A cable lug of tinned aluminium has a blind bore, 26 mm across and 72 mm deep, made for thick conductors. Thinner ones would lie well off its axis. A removable liner is needed to centre them.

- Conductors to centre: 17.3 to 20.7 mm across, within 2 mm of the bore's axis.
- Three M16 bolts enter from one side, in line, 16, 38 and 60 mm from the mouth. They must reach the conductor, which they press against the liner with up to 45 kN in all.
- Part of the 600 A passes through the liner, so it must break the strands' oxide and hold inhibitor.
- A fitter takes it out with pliers when the conductor is thicker.
- It must not turn in the bore.
- Quantity: 6,000 a year, at low cost.

One constant section can do all of this, so the liner is extruded in 6061-T6, sawn to length, tumbled and tin plated. Aluminium matches the lug, and sawing is the only cut for each piece.

The section is a C, 25.7 mm outside and 21 mm inside. It slips into the bore with 0.3 mm of play. The thinnest conductor then lies (21 - 17.3) / 2 + 0.15 = 2.0 mm off the axis, just at the limit; without the liner it would be 4.35 mm.

The opening is 16.5 mm wide. The 16 mm bolts pass through it to the conductor, and their flanks stop the liner from turning. Fourteen flutes of 0.6 mm radius run along the inside to hold inhibitor, and the lands between them bite the strands. Corners are rounded to 0.4 mm. At 75 mm long, the liner stands 3 mm out of the mouth for the pliers.

CAD program (build123d, mm):

```python
"""Shim."""

from build123d import *

WIRE_BORE = 26
WIRE_DEPTH = 72
SHIM_BORE, SHIM_SLOT, SHIM_L, SHIM_PLAY = 21, 16.5, WIRE_DEPTH + 3, 0.3
FLUTES, FLUTE_ARC, FLUTE_R, SHIM_EDGE_R = 14, 208, 0.6, 0.4
SHIM_R = (WIRE_BORE - SHIM_PLAY) / 2


def shim_section():
    # An open ring that slips into the lug; the bolts pass through its slot and key it.
    # The flutes hold oxide inhibitor, and their lands bite the strands
    with BuildSketch() as section:
        Circle(SHIM_R)
        Circle(SHIM_BORE / 2, mode=Mode.SUBTRACT)
        Rectangle(WIRE_BORE, SHIM_SLOT, align=(Align.MIN, Align.CENTER), mode=Mode.SUBTRACT)
        fillet(section.vertices(), SHIM_EDGE_R)
        with PolarLocations(SHIM_BORE / 2, FLUTES, 180 - FLUTE_ARC / 2, FLUTE_ARC, endpoint=True):
            Circle(FLUTE_R, mode=Mode.SUBTRACT)
    return section.sketch


with BuildPart() as shim:
    extrude(shim_section(), SHIM_L)

result = shim.part
```
